On the head of a drawing arm, a cable socket has to be held beside the end of the link. Wanted is the piece that holds it and covers the head's top.

Origin: the link's tip axis, on the head's flat top; x points forward.

- The head's top is 42 mm wide and ends at x = 51. It has M2.5 threads at x = 29, y = ±17, and between them a well 18 mm across.
- The link lies on the same top, 6.5 mm thick. Its end is round, with a radius of 20 about the origin, and it runs off 40 mm wide in the direction 249.5° from x. It is fixed to the head.
- A second link sweeps over at z = 8, but not over the socket.
- The socket stands at x = 29, y = 0. Its M8 thread reaches 9 mm down from the panel's face, and its nut is 4 mm high.
- Someone may tug at the cable with 20 N.
- 150 a year.

The socket's thread sets the thickness: 9 mm less a 4 mm nut leaves 5 mm at most. At 4.5 mm the nut gets its full thread, and the sweeping link passes 3.5 mm above.

The plate covers x = 8 to 51 and 46 mm of width, so it overhangs the head by 2 mm on each side. Its rear is cut to the link's outline with a 0.5 mm gap and wraps round the end.

A tug of 20 N at the socket, midway between screws 34 mm apart, bends the plate with 170 N mm. Beside the 8.4 mm hole 22 mm of width remains, so the stress is 170 / (22 x 4.5² / 6) = 2.3 MPa. PA12 carries that easily, and powder printing gives the curved cut-out without tooling.

The two screws are countersunk flush, and the top edge has a 0.8 mm chamfer, as hands lead the arm here.

The model, in build123d:

```python
"""Head plate. Lies on the head and wraps round the end of the link."""

from math import acos, atan2, cos, degrees, hypot, radians, sin
from build123d import *

CLEARANCE = {2: 2.4, 2.5: 2.9, 3: 3.4}
SINK = 2.24  # ISO 10642 head, in thread diameters
EDGE = 0.5  # gap between the plate and the link
FOREARM = 170
LINK_R = 20
HEAD_ANGLE = -69.5  # against the link: the head faces forward when the arm is folded
HEAD_PLATE_X, HEAD_PLATE_HALF, HEAD_PLATE_T, HEAD_PLATE_CORNER = (8, 51), 23, 4.5, 4
HEAD_SOCKET_X = 29
HEAD_PLATE_SCREWS = [(29, -17), (29, 17)]
SOCKET_THREAD = (8, 0.75)
Z = (0, 0, 1)
HANGING = (Align.CENTER, Align.CENTER, Align.MAX)
CUT = Mode.SUBTRACT


def polar(r, angle, about=(0, 0)):
    return (about[0] + r * cos(radians(angle)), about[1] + r * sin(radians(angle)))


def facing(point, way):
    """The place on a face that looks along way."""
    return Plane(point, z_dir=way).location


def on_z(points, z, way=Z):
    return [facing((x, y, z), way) for x, y in points]


def boss(d, length, places, mode=Mode.ADD):
    """Cylinders that run from each place into its face."""
    with Locations(*places):
        Cylinder(d / 2, length, align=HANGING, mode=mode)


def drill(d, depth, places):
    boss(d, depth, places, CUT)


def chamfer_mouth(d, size, places):
    with Locations(*places):
        Cone(d / 2, d / 2 + size, size, align=HANGING, mode=CUT)


def countersink(m, depth, places):
    drill(CLEARANCE[m], depth, places)
    chamfer_mouth(CLEARANCE[m], (SINK * m - CLEARANCE[m]) / 2, places)


def rounded_rectangle(xs, ys, r, z=0):
    with BuildSketch(Plane.XY.offset(z)) as sketch:
        with Locations((sum(xs) / 2, sum(ys) / 2)):
            RectangleRounded(xs[1] - xs[0], ys[1] - ys[0], r)
    return sketch.sketch


def around(size, centre=0):
    return (centre - size / 2, centre + size / 2)


def wrapped(wheels, grow=0, z=0):
    """What a band encloses that runs anticlockwise round circles (x, y, r); a negative r is a roller on its back."""
    wheels = [(x, y, r + grow) for x, y, r in wheels]
    pairs = list(zip(wheels, wheels[1:] + wheels[:1]))
    normals = [degrees(atan2(b[1] - a[1], b[0] - a[0]) - acos((a[2] - b[2]) / hypot(b[0] - a[0], b[1] - a[1]))) for a, b in pairs]
    with BuildSketch(Plane.XY.offset(z)) as sketch:
        with BuildLine():
            for k, (a, b) in enumerate(pairs):
                sweep = (normals[k] - normals[k - 1]) % 360 - 360 * (a[2] < 0)
                ThreePointArc(*(polar(a[2], normals[k] - f * sweep, a) for f in (1, 0.5, 0)))
                Line(polar(a[2], normals[k], a), polar(b[2], normals[k], b))
        make_face()
    return sketch.sketch


with BuildPart() as plate:
    extrude(rounded_rectangle(HEAD_PLATE_X, around(2 * HEAD_PLATE_HALF), HEAD_PLATE_CORNER), HEAD_PLATE_T)
    chamfer(plate.faces().sort_by(Axis.Z)[-1].edges(), 0.8)
    extrude(wrapped([(0, 0, LINK_R), (*polar(-FOREARM, -HEAD_ANGLE), LINK_R)], EDGE), HEAD_PLATE_T, dir=Z, mode=CUT)
    countersink(2.5, HEAD_PLATE_T, on_z(HEAD_PLATE_SCREWS, HEAD_PLATE_T))
    drill(SOCKET_THREAD[0] + 0.4, HEAD_PLATE_T, on_z([(HEAD_SOCKET_X, 0)], HEAD_PLATE_T))

result = plate.part
```
